- Sets the tension of a drive belt: pushed sideways under the end of a bar, it moves a bearing housing away from the motor, then holds it there.
- Datum: middle of the wedge's contact on the bar's flat end.
- Bar: aluminium, 30 mm wide and 12 mm thick.
- Housing: printed plastic. Its seat below the wedge will be cut to match your slope.
- Movement needed: 1 mm of housing travel each way.
- Adjuster: an M4 set screw pushes along the bar's width, from one side only.
- Room: 9.5 mm from the bar's end down to a bearing ring.
- Load: about 980 N along the bar, held for long spells. It must not creep back when the belt pulls.
- Dry, indoors. Ten a year.

The slope is the main choice. At 15° the wedge moves 1 / tan 15° = 3.7 mm for each millimetre of tension, which a short screw can cover. Friction on both faces holds it, so the belt cannot drive it back. Even without friction the screw would see only 980 × tan 15° = 263 N.

The wedge is 20 mm long and 8 mm thick, so it presses on the bar's end with 980 / 160 = 6 MPa. The plastic seat below gets about the same, spread over the sloping face. It is 5 mm high in the middle, 7.7 mm at the screw's end and 2.3 mm at the other, inside the 9.5 mm of room.

Flat 6061 bar, 20 × 8 mm, already has four of the six faces. One square cut and one mitred cut make the part, and tumbling takes off the burrs. The tall end gives the screw a flat face to push on.

The model, in build123d:

```python
"""Belt wedge."""

import math
from functools import cache
from build123d import *

WEDGE_W = 20
WEDGE_T = 8
WEDGE_H = 5
WEDGE_ANGLE = 15


def at_y(y):
    """Sketch in x, z; extrude toward -y."""
    return Plane.XZ.offset(-y)


def outline(points, radius=0, mode=Mode.ADD):
    """A polygon of the open sketch; a third number rounds that corner by another radius."""
    face = Face(Wire.make_polygon([p[:2] for p in points]))
    for p in points:
        if r := (p[2] if len(p) > 2 else radius):
            face = face.fillet_2d(r, [face.vertices().sort_by_distance(p[:2])[0]])
    add(face, mode=mode)


WEDGE_SLOPE = math.tan(math.radians(WEDGE_ANGLE))


def wedge_outline(half):
    """In x, z, this far to each side of its middle."""
    with BuildSketch() as face:
        outline([(-half, -WEDGE_H - half * WEDGE_SLOPE), (half, half * WEDGE_SLOPE - WEDGE_H), (half, 0), (-half, 0)])
    return face.sketch.face()


@cache
def make_belt_wedge():
    """It locks itself, and takes the belt's pull from the housing into the bar's end with 6 MPa."""
    with BuildPart() as wedge:
        extrude(at_y(0) * wedge_outline(WEDGE_W / 2), WEDGE_T / 2, both=True)
    return wedge.part


result = make_belt_wedge()
```
